A toy robot is started by pressing the little ball antenna on its head. Design that antenna. Heights are in mm above the stem of the tact switch below it.
- A rubber buffer, 4 across, lies on the stem up to 2.5. Its shank, 2.6 across and 2 long, must be gripped by the antenna.
- A guide hole, 5.5 across, runs from 7.8 to 9.2. Above it is a round chamber, 10.3 across, with its floor at 9.2 and its ceiling at 11.45. Guide hole and floor belong to a cup that is cemented into the head from below, once the antenna is in.
- The head's skin lies above the ceiling, with an 8.4 hole, and ends at about 13.1.
- The switch needs 1.6 N and clicks after 0.25 of travel. The chamber's floor must stop the antenna after about 0.7.
- It may not come out when a child pulls it.
- The ball is in full view and may not show sink marks.
- 200,000 a year, used indoors.

I treat it as a plunger with a ball on top, in one piece of ABS. The mould parts along the axis, since flange, stalk neck and ball can't be drawn lengthwise.

The plunger is 5 mm across, free in its 5.5 mm guide. The flange is 9.8 mm across and 1.2 mm thick, and at rest its underside is at 9.9. That leaves 0.7 mm to the chamber's floor and 0.35 mm to its ceiling. It overlaps the 8.4 mm hole by 0.7 mm all round, which keeps the antenna in when pulled.

Above the skin, an 8 mm foot fills the hole, and a stalk narrows to 4.2 mm under a 6.3 mm ball. A solid ball would sink as it cools, so a 2.5 mm bore runs up into it from below. It leaves about 1 mm of wall at the stalk's neck. The mouth of the same bore grips the buffer's shank, with 0.1 mm of squeeze.

The model, in FreeCAD:

```python
"""Antenna. The start button: a plunger on the tact switch.

z = 0 is the ground under the robot; the top of the switch's stem, from which the brief measures, is at z = 70.5.
"""

from math import radians, tan
import FreeCAD as App
import Part
from FreeCAD import Vector

RIB = 1.2
DRAFT = 0.6
BALL_D, BALL_Z = 6.3, 90.4
FOOT_D, FOOT_Z = 8, 84.9
STALK_D, STALK_NECK_D, STALK_NECK_Z = 5.8, 4.2, 88
FLANGE_D, FLANGE_Z, PLUNGER_D, ANTENNA_BORE_D = 9.8, 81.6, 5, 2.5
BUFFER_H = 2.5
BOARD_T = 1.0
BOARD_Z = 56.5
BOARD_TOP = BOARD_Z + BOARD_T
TACT_H = 13
PLUNGER_Z = BOARD_TOP + TACT_H + BUFFER_H
Z = Vector(0, 0, 1)


def slope(angle):
    return tan(radians(angle))


def pin(start, way, d, length, draft=DRAFT):
    """A round boss or hole, d across at start, that widens by its draft along way."""
    if draft:
        return Part.makeCone(d / 2, d / 2 + length * slope(draft), length, start, way)
    return Part.makeCylinder(d / 2, length, start, way)


def antenna_core():
    """The bore that keeps the ball from sinking."""
    return pin(Vector(0, 0, PLUNGER_Z), Z, ANTENNA_BORE_D, BALL_Z + 0.8 - PLUNGER_Z, -DRAFT)


neck_r = STALK_NECK_D / 2
section = [(0, PLUNGER_Z), (PLUNGER_D / 2 - 0.3, PLUNGER_Z), (PLUNGER_D / 2, PLUNGER_Z + 0.3), (PLUNGER_D / 2, FLANGE_Z - RIB - 0.05), (FLANGE_D / 2, FLANGE_Z - RIB), (FLANGE_D / 2, FLANGE_Z - 0.02),
           (FOOT_D / 2, FLANGE_Z), (FOOT_D / 2, FOOT_Z - 0.1), (STALK_D / 2, FOOT_Z), (neck_r, STALK_NECK_Z), (0, STALK_NECK_Z), (0, PLUNGER_Z)]
profile = Part.Face(Part.makePolygon([Vector(x, 0, z) for x, z in section]))
antenna = profile.revolve(Vector(0, 0, 0), Z, 360)
antenna = antenna.makeFillet(0.4, [e for e in antenna.Edges if abs(e.CenterOfMass.z - FOOT_Z + 0.1) < 0.01])
antenna = antenna.fuse(Part.makeSphere(BALL_D / 2, Vector(0, 0, BALL_Z))).removeSplitter()
antenna = antenna.cut(antenna_core()).removeSplitter()

result = antenna
Part.show(result)
```
